This link in a drone's camera mount joins the roll motor, behind the camera, to the tilt motor beside it.

Datum: where the two axes cross. The roll motor's turning face is 49 mm behind it and looks forward; the tilt motor's base is 43 mm to the left, looking forward, and faces outward. Both have M2.5 threads on a 20 mm circle, at 45 degrees, and an 8.5 mm bore for cables. The roll motor also has a 9.9 mm nose. At the tilt motor the cables run through a flanged nylon bush, made for a 10 mm hole.

Roll must stop at 45 degrees either way, against a fixed 6 mm post above the roll axis, at radius 24.5 mm and 89 degrees up from the tilt motor's side, which reaches 2 mm ahead of the turning face. The link also carries a tilt stop: a 6 mm post with an M3 thread, 24.5 mm from the tilt axis, 101 degrees from forward by way of up.

Camera and tilt motor weigh 0.5 kg, or 37 N in a hard landing. Outdoors; 100 a year.

Two faces at right angles call for one strap with one fold. I laser cut it from 3 mm 5052, which bends without cracking, fold it to a 10 mm inner radius and anodise it.

The strap is 28 mm high, which surrounds the 20 mm screw circle at both ends. The landing load mostly twists it: 37 N x 49 mm x 3 mm / 252 mm⁴ = 22 MPa. That is low, and the thickness goes into keeping the picture steady. Both motors bolt on through 2.9 mm holes. A 10 mm hole at either end passes the cables, and the rear one also fits the roll motor's nose. The other takes the bush, which keeps the cables off the cut edge.

The stops are part of the outline. One way, the strap's own upper edge meets the roll post at 45 degrees. The other way, a finger 6 mm wide does, set 148 degrees round from the tilt motor's side. An ear 9 mm wide at the other end holds the tilt post.

The part in OpenSCAD (millimetres):

```openscad
/*
Roll arm. A folded strap from the roll motor's bell to the tilt motor's base.

x points forward, y left to the tilt motor, z up. The origin lies on the roll axis, 14 mm behind the tilt axis.
*/

$fn = 96;
eps = 0.01;

// clearance holes
CLEAR_M2_5 = 2.9;
CLEAR_M3 = 3.4;
FAR = 200;  // oversize, for the cut that clears the inside of the fold
SPACER_D = 6;
CAN_H = 20;
CAN_PCD = 20;
HUB_BORE = 10;
TILT_X = 14;
FOLD_W = 28;
LINK_T = 3;
BRIDGE_BACK = -55;
// the faces that lie on the roll and the tilt motor
ROLL_ARM_X = BRIDGE_BACK + CAN_H;
ROLL_ARM_Y = 43;
ROLL_ARM_R = 10;
ROLL_RANGE = [-45, 45];
TILT_RANGE = [-45, 125];
STOP_R = 24.5;
STOP_EAR = 9;
FINGER_W = 6;
EDGE_LEAD = asin((FOLD_W + SPACER_D) / 2 / STOP_R);
FINGER_LEAD = asin((FINGER_W + SPACER_D) / 2 / STOP_R);
// angles from y and from x, toward z
ROLL_STOP = ROLL_RANGE[1] + EDGE_LEAD;
TILT_STOP = 270 - TILT_RANGE[1] - EDGE_LEAD;
ROLL_FINGER = ROLL_STOP + FINGER_LEAD - ROLL_RANGE[0];

module polar(radius, count = 4, start = 45) {
    for (k = [0 : count - 1])
        rotate(start + 360 * k / count) translate([radius, 0]) children();
}

// A link's round end on a gimbal motor, with the ear of a stop post or a finger at such an angle.
module can_seat(ear = undef, finger = undef) {
    circle(d = FOLD_W);
    for (arm = [[ear, STOP_EAR], [finger, FINGER_W]])
        if (!is_undef(arm[0]))
            rotate(arm[0]) hull() {
                circle(d = arm[1]);
                translate([STOP_R, 0]) circle(d = arm[1]);
            }
}

module can_holes(ear = undef) {
    circle(d = HUB_BORE);
    polar(CAN_PCD / 2) circle(d = CLEAR_M2_5);
    if (!is_undef(ear))
        polar(STOP_R, 1, ear) circle(d = CLEAR_M3);
}

// Everything inside a fold of radius r; all radii share the centre of the bend.
module fold(r) {
    translate([ROLL_ARM_X + LINK_T + ROLL_ARM_R, ROLL_ARM_Y - ROLL_ARM_R])
        offset(r = r) translate([0, -FAR]) square(FAR);
}

module strap() {
    intersection() {
        difference() {
            fold(ROLL_ARM_R + LINK_T);
            fold(ROLL_ARM_R);
        }
        translate([TILT_X - FAR, 0]) square(FAR);
    }
}

module on_roll() {
    translate([ROLL_ARM_X, 0, 0]) rotate([90, 0, 90]) children();
}

module on_tilt() {
    translate([TILT_X, ROLL_ARM_Y + LINK_T, 0]) rotate([90, 0, 0]) children();
}

module through() {
    translate([0, 0, -eps]) linear_extrude(LINK_T + 2 * eps) children();
}

difference() {
    union() {
        linear_extrude(FOLD_W, center = true) strap();
        on_roll() linear_extrude(LINK_T) can_seat(finger = ROLL_FINGER);
        on_tilt() linear_extrude(LINK_T) can_seat(ear = TILT_STOP);
    }
    on_roll() through() can_holes();
    on_tilt() through() can_holes(TILT_STOP);
}
```
